The lower half of a housing for a push-button light sensor, 1,200 a year. Heights are from its underside, x and y from its middle.

- Cover: 52 x 60 mm with 2 mm walls, meets it at 9 mm. There the wells round its two fixing screws are 15.7 mm outside.
- Fixing: two 7 mm steel sleeves at x ±17.5, y -21.5.
- Board: 46 x 26.5 mm, centred on y 5, underside at 4.5 mm; 2.9 mm screws from below at x ±17.5, y 5. Its socket needs an 11 x 8 mm opening at the middle. The board itself is open round the button's axis: an 8.8 mm hole, and a slot 4.5 mm wide along y, from y 3 out through the board's edge.
- Button: axis at y 11. Its 3.4 mm stem ends at 7.9 mm and cuts a light beam, running along x, after 1.4 mm. The collar, 10 mm inside and 17 mm outside, has its underside at 14.5 mm and must stop after 5 mm, even under a hand's 250 N.
- Spring: 6.4 mm inside, 7.6 mm outside, seated at 11 mm.

Many small features have to sit true to one another, which suits moulding. 1,200 a year is few for a mould, so everything draws straight up or down and no slides are needed. PC-ABS, with 2 mm walls and 0.5 to 1° of draft. Only the rim's edge, the ribs, the screw holes and the socket's opening are straight, and none is over 2 mm high.

A tub, 32 mm wide, holds the board on two pads that are hollow below for the screw heads. Round feet surround the steel sleeves.

One post at y 11 does three jobs. A 6.1 mm spigot centres the spring, a 4.2 mm bore guides the stem, and a slit 1.5 mm wide lets the light through. The slit's floor is at 6.5 mm, so the stem closes it after 1.4 mm.

Two wings beside the post end at 9.5 mm and stop the collar after 5 mm. They touch it on about 13 mm². The wing nearer the middle has only 4.7 mm² of this but takes 133 of the 250 N, which gives 28 MPa. PC-ABS yields at about 50 MPa, so it holds.

Two ribs on the rim locate the cover.

The part in CadQuery (millimetres):

```python
"""Sensor base."""

import cadquery as cq
from math import radians, tan

SENSOR_L = 52
SENSOR_W = 60
SENSOR_R = 6
SEAM_Z, SKIN, DRAFT, BLEND = 9, 2, 1, 0.8
TUB_W, TUB_Y, TUB_R = 32, 5, 3
SENSOR_SCREWS = [(-17.5, -21.5), (17.5, -21.5)]
WELL_D = 12
BUTTON_Y = 11
STROKE = 5
CASE_SCREWS = [(-17.5, TUB_Y), (17.5, TUB_Y)]
CASE_HEAD_Z = 2.5
CASE_HOLE = 3.4
CASE_BOSS = 6
SLEEVE_HOLE = 7.2
BAFFLE_D, BAFFLE_BORE, BAFFLE_TOP, SLIT_W, SLIT_Z = 8, 4.2, 11, 1.5, 6.5
SPIGOT_D, SPIGOT_TOP = 6.1, 12.5
COLLAR_Z = 14.5
PLAY = 0.4
STOP_W = 2.5
STOP_L = 16
STOP_Y = 12
BOARD_Z = 4.5
SOCKET_L, SOCKET_W, RIB = 11, 8, 1.5
UP = (True, True, False)


def slope(height, angle=DRAFT):
    return height * tan(radians(angle))


def drafted(places, diameter, start, end, angle=DRAFT):
    """Round bosses or core pins that narrow from the height start to the height end."""
    height = abs(end - start)
    cone = cq.Solid.makeCone(
        diameter / 2,
        diameter / 2 - slope(height, angle),
        height,
        cq.Vector(0, 0, 0),
        cq.Vector(0, 0, (end - start) / height),
    )
    return (
        cq.Workplane("XY", origin=(0, 0, start))
        .pushPoints(places)
        .eachpoint(lambda loc: cone.moved(loc), useLocalCoordinates=True)
    )


deck, button = SEAM_Z - SKIN, [(0, BUTTON_Y)]

plate = (
    cq.Workplane("XY", origin=(0, 0, deck))
    .box(SENSOR_L, SENSOR_W, SKIN, centered=UP)
    .edges("|Z")
    .fillet(SENSOR_R)
)
tub = (
    cq.Workplane("XY", origin=(0, TUB_Y, deck))
    .placeSketch(cq.Sketch().rect(SENSOR_L, TUB_W).vertices().fillet(TUB_R))
    .extrude(-deck, taper=DRAFT)
)
cavity = (
    cq.Workplane("XY", origin=(0, TUB_Y, SEAM_Z))
    .placeSketch(
        cq.Sketch().rect(SENSOR_L - 2 * SKIN, TUB_W - 2 * SKIN).vertices().fillet(TUB_R / 2)
    )
    .extrude(-deck, taper=DRAFT)
    .faces("<Z")
    .edges()
    .fillet(BLEND)
)
base = plate.union(tub).cut(cavity)

# Feet under the fixing screws
base = base.union(drafted(SENSOR_SCREWS, SLEEVE_HOLE + 2 * SKIN, deck, 0))
base = base.cut(drafted(SENSOR_SCREWS, SLEEVE_HOLE + PLAY, SEAM_Z, 0))

# Pads under the board, hollow for the heads of the case screws
base = base.union(drafted(CASE_SCREWS, CASE_BOSS + 2 * SKIN, SKIN, BOARD_Z))
base = base.cut(drafted(CASE_SCREWS, CASE_BOSS + PLAY, 0, CASE_HEAD_Z))
base = base.cut(
    cq.Workplane("XY").pushPoints(CASE_SCREWS).circle(CASE_HOLE / 2).extrude(BOARD_Z)
)
base = base.cut(cq.Workplane("XY").box(SOCKET_L, SOCKET_W, SKIN, centered=UP))

# The baffle seats the spring on a spigot, guides the stem, and lets the beam through its slit; its two wings stop the collar
base = base.union(drafted(button, BAFFLE_D, SKIN, BAFFLE_TOP, DRAFT / 2))
base = base.union(drafted(button, SPIGOT_D, BAFFLE_TOP, SPIGOT_TOP))
wings = (
    cq.Workplane("XY", origin=(0, STOP_Y, SKIN))
    .rect(STOP_W, STOP_L)
    .extrude(COLLAR_Z - STROKE - SKIN, taper=DRAFT / 2)
)
base = base.union(wings)
base = base.cut(drafted(button, BAFFLE_BORE, SPIGOT_TOP, SKIN, DRAFT / 2))
slit = (
    cq.Workplane("XY", origin=(0, BUTTON_Y, SPIGOT_TOP))
    .rect(BAFFLE_D + SKIN, SLIT_W)
    .extrude(-(SPIGOT_TOP - SLIT_Z), taper=DRAFT)
)
base = base.cut(slit)

# Two ribs locate the cover, by its walls and its wells
base = base.union(
    cq.Workplane("XY", origin=(0, (SENSOR_W - RIB - PLAY / 2) / 2 - SKIN, SEAM_Z))
    .box(SENSOR_L - 2 * (SKIN + SENSOR_R), RIB, RIB, centered=UP)
)
base = base.union(
    cq.Workplane("XY", origin=(0, SENSOR_SCREWS[0][1] + (WELL_D + RIB) / 2 + SKIN, SEAM_Z))
    .box(SENSOR_L - 2 * SKIN - PLAY, RIB, RIB, centered=UP)
)

result = base
```
